We need the front half of the robot's chest cover; 100 a year. Datum: centre line, top of the chest's floor, seam plane with the back half.

- Floor: 252 mm wide, 59 ahead, front corners R50; screws 84 out, 41 ahead.
- Back half: 274 high, flanks spreading from 12 up on a 252 radius to 189 out. Its screw holes lie 10 behind the seam: in the flanks 10 up, and on top 70 out.
- Arms: an 83 mm tube each side, in the seam plane, rising outward at 45° through 154 out, 223 up.
- Neck: 52 mm opening, centre 7 ahead.
- Head: 156 wide, turns 80° each way; looking straight ahead and tilted down by its full 60°, its chin reaches 254 up, 69 ahead.
- Sound: loudspeaker and microphones share a module on the floor; loudspeaker on the centre line, 44 up; microphone openings 86 out, 208 up, into the hollow chest.

It carries no load but a leaning hand. Stay within 95 mm ahead. It comes off for every arm repair.

A curved shell of about 380 by 274 mm, 100 times a year, suits printing: PA12, 2 mm thick, painted, without a mould.

The outline continues the back half's. A raised shield on the breast brings it to 84 mm ahead of the seam. Under the chin a trough of 84 mm radius is sunk into the top, so that the head can tilt down while it looks straight ahead. Turned aside and fully tilted, it would drive its chin 20 mm into the top. At 80° the chin also lies over the back half, so a wider trough in this cover alone can't free it. The head's designer is therefore asked to have its control allow no more than 40° of tilt unless the head looks straight ahead, and to set this before the cover goes on; the chin then passes 5 mm above the top. The shoulders end in flat faces at 45°, with openings 0.6 mm wider all round than the arm tubes.

It has to come off often, so the screws stay within reach. Four tongues reach 15 mm under the back half and take tapping screws from outside, two in the flanks and two on top. Two blocks at the floor take screws from below.

The loudspeaker gets a raised disc with 37 holes of 4 mm, and each microphone opening is a slanting slot of 4 by 48 mm. All of these are printed in and need no drilling.

CAD program (CadQuery, mm):

```python
"""Chest front. x = 0 is the centre line and z = 0 the top of the chest's floor; the seam plane is y = -245, and ahead is toward -y."""

import math
import cadquery as cq

LARGE_SKIN = 41.5  # radius of the link round the large joint module
SHOULDER_SLANT = 45
SHELL = 2
ARM_PLANE, J2_X, J2_Z = -245, 231, 300
CHEST_H, CHEST_BACK, CHEST_FRONT, WAIST_HALF, FLANK_R, FLANK_Z, CHEST_TIP = 274, -168, -304, 126, 252, 12, 189.5
COLLAR_AT, COLLAR_T = 104.7, 4  # down the J1 axis from J2
SHIELD = ((44, 26, 14, -312), (100, 36, 19, -319), (160, 60, 34, -326), (215, 92, 55, -329), (250, 116, 70, -315), (CHEST_H + 2, 130, 80, -299))
GRILLE_Z, GRILLE_R = 44, 26
FLOOR_SCREWS = ((84, -286), (-84, -286))
NECK_Y = -252
UP = (0, 0, 1)
FRONT = (0, -1, 0)
REAR = (0, 1, 0)
SIDES = (1, -1)


def polar(r, angle):
    return (r * math.cos(math.radians(angle)), r * math.sin(math.radians(angle)))


def circle_of(r, count, start=0):
    return [polar(r, start + 360 * k / count) for k in range(count)]


def block(x0, x1, y0, y1, z0, z1):
    return cq.Workplane("XY").box(x1 - x0, y1 - y0, z1 - z0, centered=False).translate((x0, y0, z0))


def eased_rows(rows, count):
    """Rows at even steps, on curves that pass through the given ones and never overshoot them."""
    steps = [b[0] - a[0] for a, b in zip(rows, rows[1:])]
    rates = [[(v - u) / h for u, v in zip(a, b)] for a, b, h in zip(rows, rows[1:], steps)]
    slopes = [rates[0], *([2 * p * q / (p + q) if p * q > 0 else 0 for p, q in zip(a, b)] for a, b in zip(rates, rates[1:])), rates[-1]]
    out = []
    for i in range(count):
        x = rows[0][0] + i * sum(steps) / (count - 1)
        k = min(sum(r[0] <= x for r in rows), len(steps)) - 1
        t, h = (x - rows[k][0]) / steps[k], steps[k]
        out.append([(1 + 2 * t) * (1 - t) ** 2 * a + t * (1 - t) ** 2 * h * p + t * t * (3 - 2 * t) * b + t * t * (t - 1) * h * q
                    for a, b, p, q in zip(rows[k], rows[k + 1], slopes[k], slopes[k + 1])])
    return out


def along_j1(s, down):
    """A place on a J1 axis, so far down from J2: z runs up the axis, and x to the rear."""
    x, z = polar(1, SHOULDER_SLANT)
    return cq.Plane((s * (J2_X - down * x), ARM_PLANE, J2_Z - down * z), REAR, (s * x, 0, z))


def chest_body(inset=0):
    """The chest as a solid: its flanks sweep from the waist out to the shoulders on one radius."""
    front, back, half, top = CHEST_FRONT + inset, CHEST_BACK - inset, WAIST_HALF - inset, CHEST_H - inset

    def plan(z):
        r_front, r_back = 50 - inset, 30 - inset
        return (
            cq.Workplane("XY", origin=(0, 0, z))
            .moveTo(-20, front)
            .lineTo(half - r_front, front)
            .tangentArcPoint((half, front + r_front), relative=False)
            .lineTo(half, back - r_back)
            .tangentArcPoint((half - r_back, back), relative=False)
            .lineTo(-20, back)
            .close()
        )

    shield = [
        cq.Wire.makePolygon(
            [
                (0, ridge + inset, z),
                (face - inset / 2, ridge + 0.06 * face + inset, z),
                (root - inset, max(CHEST_FRONT + 0.5, ridge + 9) + inset, z),
                (root - inset, -280, z),
                (0, -280, z),
            ],
            close=True,
        )
        for z, root, face, ridge in eased_rows(SHIELD, 11)
    ]

    axis_x = WAIST_HALF + FLANK_R
    flank = plan(FLANK_Z).revolve(50, (axis_x, 0), (axis_x, 1))
    core = (
        cq.Workplane("XZ", origin=(0, front, 0))
        .polyline([(-30, -inset), (20, -inset), (20, 120), (110, 300), (-30, 300)])
        .close()
        .extrude(front - back)
    )
    bounds = (
        cq.Workplane("YZ")
        .center((front + back) / 2, (top - 50) / 2)
        .rect(back - front + 0.02, top + 50)
        .extrude(CHEST_TIP - inset)
        .edges("|X")
        .fillet(14 - inset)
    )
    breast = cq.Workplane(obj=cq.Solid.makeLoft(shield)).intersect(block(0, 200, -400, 0, 0, top - 0.5))
    shoulder = cq.Workplane(along_j1(1, COLLAR_AT + COLLAR_T + inset)).rect(300, 300).extrude(150)
    grille = cq.Solid.makeCone(
        GRILLE_R + 3 - inset, GRILLE_R - 3 - inset, 17 - inset,
        cq.Vector(0, CHEST_FRONT + 8, GRILLE_Z), cq.Vector(*FRONT),
    )
    # collar, under the chin
    collar = (
        cq.Workplane("XZ", origin=(0, 100, 0))
        .circle(84 + inset)
        .extrude(200)
        .rotate((0, 0, 0), (1, 0, 0), 25)
        .translate((0, -330, CHEST_H + 57))
    )
    return (
        plan(-inset)
        .extrude(FLANK_Z + inset)
        .union(flank)
        .union(core)
        .intersect(bounds)
        .union(breast)
        .cut(shoulder)
        .mirror("YZ", union=True)
        .union(cq.Workplane(obj=grille))
        .cut(collar)
    )


def chest_screws():
    """The screws that join the two shells: where each head bears, and the way it looks."""
    return [((s * WAIST_HALF, ARM_PLANE + 10, FLANK_Z - 2), (s, 0, 0)) for s in SIDES] + [((s * 70, ARM_PLANE + 10, CHEST_H), UP) for s in SIDES]


def chest_shell(y0, y1):
    body = chest_body().cut(chest_body(SHELL)).intersect(block(-250, 250, y0, y1, -10, 400))
    for s in SIDES:
        seat = cq.Workplane(along_j1(s, COLLAR_AT + COLLAR_T)).workplane(offset=-SHELL - 1)
        body = body.cut(seat.circle(LARGE_SKIN + 0.6).extrude(SHELL + 2))
    return body.cut(cq.Workplane("XY", origin=(0, NECK_Y, CHEST_H - 20)).circle(26).extrude(21))


shell = chest_shell(-400, ARM_PLANE - 0.2)
for point, out in chest_screws():
    at = cq.Plane(point, FRONT, out)
    boss = cq.Workplane(at).workplane(offset=-SHELL).center(6.5, 0).rect(23, 10).extrude(-8)
    root = cq.Workplane(at).workplane(offset=-1).center(14.1, 0).rect(7.8, 10).extrude(-2)
    shell = shell.union(boss).union(root).cut(cq.Workplane(at).circle(1.15).extrude(-11))
for x, y in FLOOR_SCREWS:
    shell = shell.union(block(x - 5, x + 5, CHEST_FRONT + 2.2, y + 5, 0, 12))
shell = shell.cut(cq.Workplane("XY").pushPoints(FLOOR_SCREWS).circle(1.4).extrude(10))
shell = shell.cut(
    cq.Workplane("XZ", origin=(0, CHEST_FRONT - 2, GRILLE_Z))
    .pushPoints([(0, 0), *circle_of(6, 6), *circle_of(12, 12), *circle_of(18, 18)])
    .circle(2)
    .extrude(18)
)
shell = shell.cut(cq.Workplane("XZ", origin=(0, CHEST_FRONT + 4, -19)).circle(29).extrude(5))
for s in SIDES:  # microphone slots
    shell = shell.cut(
        cq.Workplane("XZ", origin=(s * 86, CHEST_FRONT + 4, 208)).slot2D(48, 4, 90 - s * 33).extrude(40)
    )

result = shell
```
